- A short upright bar that separates two patterns on a fretwork door.
- It fits between two level members with round edges and faces 10 mm thick. Each has a right-angled notch, 25 mm wide at the mouth.
- Taking the upper notch's root as datum, the lower one's lies 164 mm straight below. Both roots are rounded to 1.5 mm.
- Behind it is a flat plywood sheet, which covers all but the top 7 mm.
- It carries no load beyond a hand pressing on the door or a duster catching its edges.
- Joints are seen from close by, in heated rooms.
- 900 a year.

With so little load, the look of the joints decides the shape. Each end is a right-angled point that fills its notch, so the bar places itself and no end grain shows as a butt joint. The tips are rounded to 1.5 mm like the notch roots, since a sharp tip would strike the root before the flanks closed. The bar is made 0.25 mm short between the notch roots, which leaves a thin glue line on the flanks.

It is acacia, routed from planed strip 25 x 10 mm, as wide as the notches and as thick as its neighbours. Both long edges are rounded to 10 mm, which leaves a 5 mm flat along the crown and nothing for a duster to catch. The back stays flat, so nearly the whole length glues to the sheet.

CAD program (FreeCAD, mm):

```python
"""Top muntin, laid face up along X: the lower notch's root is at x = 0, the upper one's at x = span."""

from math import sqrt
import FreeCAD as App
import Part
from FreeCAD import Vector

HEIGHT = 760
CLEAR_UNDER = 190
BOARD = 16
INNER_H = HEIGHT - CLEAR_UNDER - 2 * BOARD
END_GAP = 2.5
DOOR_H = INNER_H - 2 * END_GAP
BAR_W, BAR_T = 25, 10  # the frame's face has the same sizes
TIP_R = 1.5  # round points
BAR_FIT = 0.25  # a bar is this much shorter than its place, for the glue
RAIL_Y = (DOOR_H - BAR_W) / 2
UPPER_Y = 90

span = RAIL_Y - UPPER_Y

square = (span - BAR_FIT) / sqrt(2)
plan = Part.makeBox(square, square, 2 * BAR_T, Vector(-square / 2, -square / 2, 0))
upright = [e for e in plan.Edges if abs(e.tangentAt(e.FirstParameter).z) > 0.9]
plan = plan.makeFillet(TIP_R, upright)
plan.rotate(Vector(0, 0, 0), Vector(0, 0, 1), 45)
plan.translate(Vector(span / 2, 0, 0))

flat = BAR_W / 2 - BAR_T  # half the width of the flat between the round sides
p1 = Vector(0, -flat, -BAR_T)
p2 = Vector(0, flat, -BAR_T)
p3 = Vector(0, flat, BAR_T)
p4 = Vector(0, -flat, BAR_T)
profile = Part.Wire([
    Part.LineSegment(p1, p2).toShape(),
    Part.Arc(p2, Vector(0, BAR_W / 2, 0), p3).toShape(),
    Part.LineSegment(p3, p4).toShape(),
    Part.Arc(p4, Vector(0, -BAR_W / 2, 0), p1).toShape(),
])
strip = Part.Face(profile).extrude(Vector(span, 0, 0)).common(plan)

result = strip
Part.show(result)
```
